At each corner of a survey quadcopter's centre frame, something must hold the round end of an arm between two flat plates. The arm's shank is 23.96 mm in diameter and 26 mm long, and its axis lies midway between the plates, whose inner faces are 30 mm apart. Measured from the shank's inner end, both 2 mm plates have 3.4 mm holes at 5 and 21 mm, 15.5 mm to either side of the axis. The lower plate has one more on the axis at 13 mm, under a 3.1 mm hole in the shank that sets the arm's angle. A rotor lifts with 32 N, 321 mm beyond the shank's outer end. The joint must not creep or rattle under vibration, and must let the shank be replaced. 400 are needed a year.

The rotor puts 32 N x 321 mm = 10.3 N m into the joint, and any play would grow with vibration, so I grip the shank all round its 26 mm. The part is a 6061 block, 38 mm wide and 30 mm high, milled and bored 24 mm. A 1.5 mm slit opens one side only; the other side stays whole and acts as the hinge.

The plates' holes also do the clamping. On the slit side the lower half has 3.4 mm clearance and the upper half an M3 thread, so bolts from below close the slit and hold the lower plate at once. On the whole side, M3 threads 8 mm deep enter from both faces. An M3 hole on the axis below takes a screw whose tip enters the shank's hole and sets its angle.

Between the screws the block is waisted to 27.5 mm to save mass. The bore's outer edge has a 0.5 mm chamfer, where the shank enters.

CAD program (OpenSCAD, mm):

```openscad
// Root block. A slit clamp for the arm's stub, along x.

$fn = 96;

M3 = 3;
M3_TAP = 2.5;
M3_CLEAR = 3.4;
LEAD_IN = 0.5;
FRAME_GAP = 30;
BLOCK_L = 26;
BLOCK_W = 38;
BLOCK_SLIT = 1.5;
TAPPED_HOLES = [for (x = [5, 21]) [x, -15.5]];
SLIT_HOLES = [for (x = [5, 21]) [x, 15.5]];  // these cross the slit
BLOCK_TAP = 8;
BLOCK_WAIST = 27.5;
BLOCK_WAIST_R = 4;
STUB_D = 24;
CLOCK_HOLE = [BLOCK_L / 2, 0];

top = FRAME_GAP / 2;
eps = 0.01;

// Upright round holes from z0 up to z1.
module holes(points, d, z0, z1) {
    for (p = points)
        translate([p[0], p[1], z0])
            cylinder(d = d, h = z1 - z0);
}

// The stub's bore, with a lead-in at the far end.
module bore() {
    r = STUB_D / 2;
    rotate([0, 90, 0])
        rotate_extrude()
            polygon([
                [0, -eps],
                [r, -eps],
                [r, BLOCK_L - LEAD_IN],
                [r + LEAD_IN + eps, BLOCK_L + eps],
                [0, BLOCK_L + eps]
            ]);
}

// Waisted between the screws, for lightness.
module waist() {
    for (side = [-1, 1])
        translate([BLOCK_L / 2, 0, -top - eps])
            linear_extrude(2 * (top + eps))
                hull()
                    for (y = [BLOCK_WAIST / 2, BLOCK_W / 2])
                        translate([0, side * (y + BLOCK_WAIST_R)])
                            circle(BLOCK_WAIST_R);
}

difference() {
    translate([0, -BLOCK_W / 2, -top])
        cube([BLOCK_L, BLOCK_W, FRAME_GAP]);

    bore();

    translate([-eps, 0, -BLOCK_SLIT / 2])
        cube([BLOCK_L + 2 * eps, BLOCK_W / 2 + eps, BLOCK_SLIT]);

    holes(TAPPED_HOLES, M3, top - BLOCK_TAP, top + eps);
    holes(TAPPED_HOLES, M3, -top - eps, -top + BLOCK_TAP);
    holes(TAPPED_HOLES, M3_TAP, -top - eps, top + eps);
    holes(SLIT_HOLES, M3, 0, top + eps);
    holes(SLIT_HOLES, M3_CLEAR, -top - eps, 0);
    holes([CLOCK_HOLE], M3, -top - eps, 0);

    waist();
}
```
